- Joins a fruit gripper to a robot's tool flange, and lets it come off and return to the same place.
- Flange, to ISO 9409-1-125-6-M10: recess 80 mm across and 8 mm deep, six M10 threads on a 125 mm circle, and a 10 mm dowel at 62.5 mm radius standing 9 mm out.
- Gripper: an aluminium beam 50 mm wide lies across the plate's middle, square to the line from centre to dowel. M8 bolts come up through it at −55, 0 and 55 mm along the beam, and reach 8 mm past its face.
- One thread of the flange lies under the beam on each side.
- Load: gripper and fruit, 20 kg, with up to 150 Nm of tilt when the arm accelerates.
- Quantity: 1,000 a year.

The beam covers two of the flange's six threads, so I use the other four. They sit 54 mm to each side of the beam's centreline, where a key reaches the heads with the beam in place.

The plate is a disc 160 mm across and 10 mm thick. Its 79.96 mm spigot, 5 mm high, centres it in the recess. The dowel then only has to stop rotation. It gets a slot 10.03 mm wide and 12 mm long that points at the centre, so an error in the dowel's radius can't fight the spigot.

The three M8 threads are cut straight into the disc. Only about 8 mm of bolt engages, which is why I choose C45 steel and not aluminium. Each bolt sees no more than a few kilonewtons at 150 Nm.

The plate is turned, then slotted, drilled and blackened.

The model, in build123d:

```python
"""Adapter plate."""

import math
from build123d import *

PILOT_PLAY = 0.04
SEAT_CLEAR = 22  # how far a cut runs on above its seat
LEAD_ANGLE = 30
SLIP = 0.03
DOWEL = 10
DOWEL_OUT = 8
DOWEL_FLOAT = 1  # a dowel's room each way in its slot, toward the pilot and away from it
CLEARANCE = {3: 3.4, 4: 4.5, 5: 5.5, 6: 6.6, 8: 9, 10: 11, 12: 13.5, 16: 17.5, 20: 24}


def polar(radius, angle):
    return radius * math.cos(math.radians(angle)), radius * math.sin(math.radians(angle))


def around(circle, angles, z=0):
    """Places on a bolt circle: at the given angles, or so many evenly, half a step off the x axis."""
    angles = [(k + 0.5) * 360 / angles for k in range(angles)] if isinstance(angles, int) else angles
    return [Pos(*polar(circle / 2, a), z) for a in angles]


def on(frames, places):
    """Each of the places in each of the frames."""
    frames, places = (v if isinstance(v, list) else [v] for v in (frames, places))
    return [frame * place for frame in frames for place in places]


def spots(points, z=0):
    return [Pos(x, y, z) for x, y in points]


def up(z):
    return Pos(0, 0, z)


def spin(angle):
    return Rot(0, 0, angle)


HERE = Pos()
TOOL_DOWEL = (62.5, 0)
ADAPTER = 10
BEAM_BOLTS = [(-55, 0), (0, 0), (55, 0)]


def outline(corners):
    """A face through the corners (x, y), or (x, y, radius) where one is rounded."""
    if sum(p[0] * q[1] - p[1] * q[0] for p, q in zip(corners, corners[1:] + corners[:1])) < 0:
        corners = corners[::-1]
    bends, edges = [], []
    for before, corner, after in zip(corners[-1:] + corners[:-1], corners, corners[1:] + corners[:1]):
        at, radius = Vector(*corner[:2]), sum(corner[2:])
        a, b = ((Vector(*p[:2]) - at).normalized() for p in (before, after))
        half = math.radians(a.get_angle(b)) / 2
        leg = radius / math.tan(half)
        bends.append([at + a * leg, at + (a + b).normalized() * (radius / math.sin(half) - radius), at + b * leg] if radius else [at])
    for bend, following in zip(bends, bends[1:] + bends[:1]):
        edges += [Edge.make_three_point_arc(*bend)] if len(bend) > 1 else []
        edges += [Edge.make_line(bend[-1], following[0])] if (bend[-1] - following[0]).length > 1e-6 else []
    return Face(Wire(edges))


def oblong(wide, high, radius=0, x=0, y=0):
    return [(x + i * wide / 2, y + j * high / 2, radius) for i, j in ((-1, -1), (1, -1), (1, 1), (-1, 1))]


def place(solid, at, mode):
    with Locations(*on(HERE, at)):
        add(solid, mode=mode)


def slab(corners, z0, z1, at=HERE, mode=Mode.ADD, draft=0, edge=0):
    """Extrudes an outline from z0 to z1; it narrows by the draft, and its far rim is rounded by edge."""
    with BuildPart() as feature:
        face = outline(corners).moved(up(z0))
        extrude(face if z1 > z0 else -face, abs(z1 - z0), taper=draft)
        if edge:
            fillet(feature.edges().group_by(Axis.Z)[-1 if z1 > z0 else 0], edge)
    place(feature.part, at, mode)


def chamfered(profile):
    """A turned profile of (diameter, z), or (diameter, z, chamfer), as plain points (radius, z)."""
    points, plain = [Vector(p[0] / 2, p[1]) for p in profile], []
    for k, (at, corner) in enumerate(zip(points, profile)):
        plain += [at + (points[(k + step) % len(points)] - at).normalized() * corner[2] for step in (-1, 1)] if corner[2:] else [at]
    return [(round(p.X, 4), round(p.Y, 4)) for p in plain]


def turned(profile, at=HERE, mode=Mode.ADD):
    spun(chamfered(profile), at, mode)


def spun(corners, at=HERE, mode=Mode.ADD):
    """Revolves an outline of (radius, z) about z."""
    with BuildPart() as feature:
        revolve(Plane.XZ * outline(corners), Axis.Z)
    place(feature.part, at, mode)


def rod(d, z0, z1, at=HERE, mode=Mode.ADD):
    with Locations(*on(at, up((z0 + z1) / 2))):
        Cylinder(d / 2, abs(z1 - z0), mode=mode)


def drilled(d, depth, at):
    rod(d, -depth, 0, at, Mode.SUBTRACT)


def machined(seats):
    """Faces, pilots and bores: (place, [(size, depth), ...]); a size is a diameter, or (wide, high, corner radius). A third number is a bore's lead-in."""
    for at, steps in seats:
        for (size, depth, *lead), mouth in zip(steps, [0, *(step[1] for step in steps)]):
            if isinstance(size, tuple):
                slab(oblong(*size), -depth, SEAT_CLEAR, at, Mode.SUBTRACT)
            else:
                rod(size, -depth, SEAT_CLEAR, at, Mode.SUBTRACT)
            for long in lead:
                flare = 2 * math.tan(math.radians(LEAD_ANGLE))
                turned([(0, -mouth), (size + flare * long, -mouth), (size - flare, -mouth - long - 1), (0, -mouth - long - 1)], at, Mode.SUBTRACT)


def dowel_slot(at, d=DOWEL, depth=DOWEL_OUT + 2):
    """A seat that fits a dowel at its flanks only. Its x points away from the pilot, so that the pilot centres and the dowel only clocks."""
    return at, [((d + 2 * DOWEL_FLOAT, d + SLIP, (d + SLIP) / 2), depth)]


ADAPTER_PLATE = [(0, -ADAPTER), (160, -ADAPTER, 0.5), (160, 0, 0.5), (80 - PILOT_PLAY, 0), (80 - PILOT_PLAY, 5, 1), (0, 5)]  # ISO 9409-1-125-6-M10
ADAPTER_SCREWS, ADAPTER_DOWEL = around(125, [60, 120, 240, 300]), (0, TOOL_DOWEL[0])
ADAPTER_SLOT = dowel_slot(Pos(*ADAPTER_DOWEL) * spin(90), depth=ADAPTER + 0.5)

with BuildPart() as plate:
    turned(ADAPTER_PLATE)
    drilled(CLEARANCE[10], ADAPTER, ADAPTER_SCREWS)
    machined([ADAPTER_SLOT])
    drilled(8, ADAPTER + 5, spots(BEAM_BOLTS, 5))

result = plate.part
```
